Up to a dozen cables run lengthwise along the outside of a vehicle's frame web, close to moving parts. They need a shelf to lie on and be tied to. Take the web's face as x = 0 and the line of the fixing threads as z = 0.

- Web: 6 mm steel with two M4 threads, 12 mm apart along the web.
- Cables: up to 6 mm thick, in three columns at 7 mm pitch, the first centred at x = 4.5. They lie from z = 16 upward.
- A drive motor on a rocking arm comes to x = 35.
- Load: the cables' weight, and a fitter's hand pressing with 50 N.
- Cable ties are up to 4.5 mm wide.
- Dry hall; 800 a year.

An angle does this with one bend: a short upright screwed to the web and a shelf under the cables. It is laser-cut from 2 mm DC01 and zinc plated. The cables lie across two of its cut edges, and the ties pull on the rims of their holes. Left sharp, these would chafe the cables and ties as the vehicle shakes, so the shelf's edges and its tie holes are broken by 0.4 mm on both faces, before bending and plating.

The third column ends at 18.5 + 3 = 21.5 mm from the web. The shelf reaches 27 mm, so the outer cable lies fully on it, and the motor is still 8 mm away. Its upper face is 16 mm above the screws, which leaves room for an M4 head and its key below.

The bracket is 24 mm wide, enough for two 4.5 mm holes at 12 mm spacing. Two 5 mm holes in the shelf, at x = 11 and 21, take the ties.

A hand at the shelf's end gives 50 × 27 = 1350 N mm. On a section of 24 x 2 mm, less its broken corners, that is 86 MPa, so the shelf springs back.

CAD program (CadQuery, mm):

```python
"""Loom bracket. x = 0 is the web's face; z counts from the floor, so the line of the fixing threads is at z = 106."""

import cadquery as cq

SIDES = (-1, 1)
CLEAR = {3: 3.4, 4: 4.5, 5: 5.5, 6: 6.6, 8: 9, 10: 11}
SHEET, BEND_R = 2, 2
LOOM_W = 24
LOOM_SCREW_Z = 106
LOOM_TOP = 122
LOOM_REACH = 27
TIE_XS = (11, 21)
TIE_HOLE = 5
EDGE_BREAK = 0.4

LOOM_SCREWS = [(s * LOOM_W / 4, LOOM_SCREW_Z) for s in SIDES]
BEND = SHEET + BEND_R

bracket = (
    cq.Workplane("XZ")
    .moveTo(0, LOOM_SCREW_Z - 6)
    .lineTo(0, LOOM_TOP - BEND)
    .tangentArcPoint((BEND, LOOM_TOP), relative=False)
    .lineTo(LOOM_REACH, LOOM_TOP)
    .lineTo(LOOM_REACH, LOOM_TOP - SHEET)
    .lineTo(BEND, LOOM_TOP - SHEET)
    .tangentArcPoint((SHEET, LOOM_TOP - BEND), relative=False)
    .lineTo(SHEET, LOOM_SCREW_Z - 6)
    .close()
    .extrude(LOOM_W / 2, both=True)
)

screw_holes = cq.Workplane("YZ").pushPoints(LOOM_SCREWS).circle(CLEAR[4] / 2).extrude(SHEET)
tie_holes = (
    cq.Workplane("XY", origin=(0, 0, LOOM_TOP))
    .pushPoints([(x, 0) for x in TIE_XS])
    .circle(TIE_HOLE / 2)
    .extrude(-SHEET)
)
bracket = bracket.cut(screw_holes).cut(tie_holes)

# Cables lie across the shelf's edges and ties pull on its holes' rims; the sides' break runs on round the bend
result = (
    bracket.faces("|Z")
    .edges()
    .filter(lambda e: e.Center().x > SHEET + BEND_R + 1)
    .chamfer(EDGE_BREAK)
)
```
